Thermocouple cables hang from the underside of a hot table and have to be carried along its length, clear of the switchgear cabinet. Design the carrier for one half of the table; the same piece serves the other half. That makes 40 a year.

Measure from the table's middle. Two posts, 50.8 mm square with corners rounded to 5 mm, stand with their centres at 0 and 963 mm, and the carrier goes against their front faces. It shares the first post with its twin, so it must stay on its own side of zero. The cabinet's back is 205 mm in front of the posts, but comes within 86 mm of them while it is slid in.

Sensors hang down at 375 and 1,125 mm, two at each place, 25 and 75 mm behind the posts' front faces. Their cables are 3 mm thick, six at most side by side, and weigh under 1 kg in all. They must be held along the way, and be replaceable on site.

The load is tiny, but the carrier spans 912 mm between the posts. A flat strip of 1.52 mm sheet would sag about 18 mm under its own weight over that length, so I fold up both edges. The result is a channel 46 mm wide and 22 mm high, laser-cut and folded from DC01. Its rear wall is welded to both posts, and it is painted with the frame.

It is 1,150 mm long and starts 1 mm from the table's middle. That gives it 19 mm of the shared post's flat face to be welded to, and takes it 26 mm past the outer sensors, so their cables come down into the tray.

The cables are held by ordinary cable ties, which can be cut and renewed when a sensor is changed. Seven pairs of slots, 8 x 3 mm, are spaced 160 mm apart. Each tie goes down through one slot and up through the other, round a 5 mm bridge, so there are no clips or screws.

CAD program (build123d, mm):

```python
"""Sensor tray. x = 0 is its own middle, 576 mm from the table's; y = 0 lies 23 mm in front of the posts' front faces, and z = 0 is its underside."""

from build123d import *

SHEET = 1.52
BEND_R = SHEET
LONG_R = 4.5
SENSOR_TRAY = (1150, 46, 22)
TIE_X, TIE_SLOT, TIE_BRIDGE = [160 * k for k in range(-3, 4)], (8, 3), 5  # each cable tie goes round a bridge between two slots


def folded(points, radius=BEND_R, thick=SHEET):
    """Section of folded sheet about its middle line."""
    with BuildSketch() as section:
        with BuildLine():
            FilletPolyline(*points, radius=radius + thick / 2)
        trace(line_width=thick)
    return section.sketch


def channel(width, left, right, thick=SHEET):
    x = (width - thick) / 2
    return [(-x, left), (-x, thick / 2), (x, thick / 2), (x, right)]


length, width, height = SENSOR_TRAY
with BuildPart() as tray:
    extrude(Plane.YZ * folded(channel(width, height, height), LONG_R), length / 2, both=True)
    with BuildSketch():
        with Locations(*[(x, 0) for x in TIE_X]), GridLocations(0, TIE_BRIDGE + TIE_SLOT[1], 1, 2):
            SlotOverall(*TIE_SLOT)
    extrude(amount=SHEET, mode=Mode.SUBTRACT)

result = tray.part
```
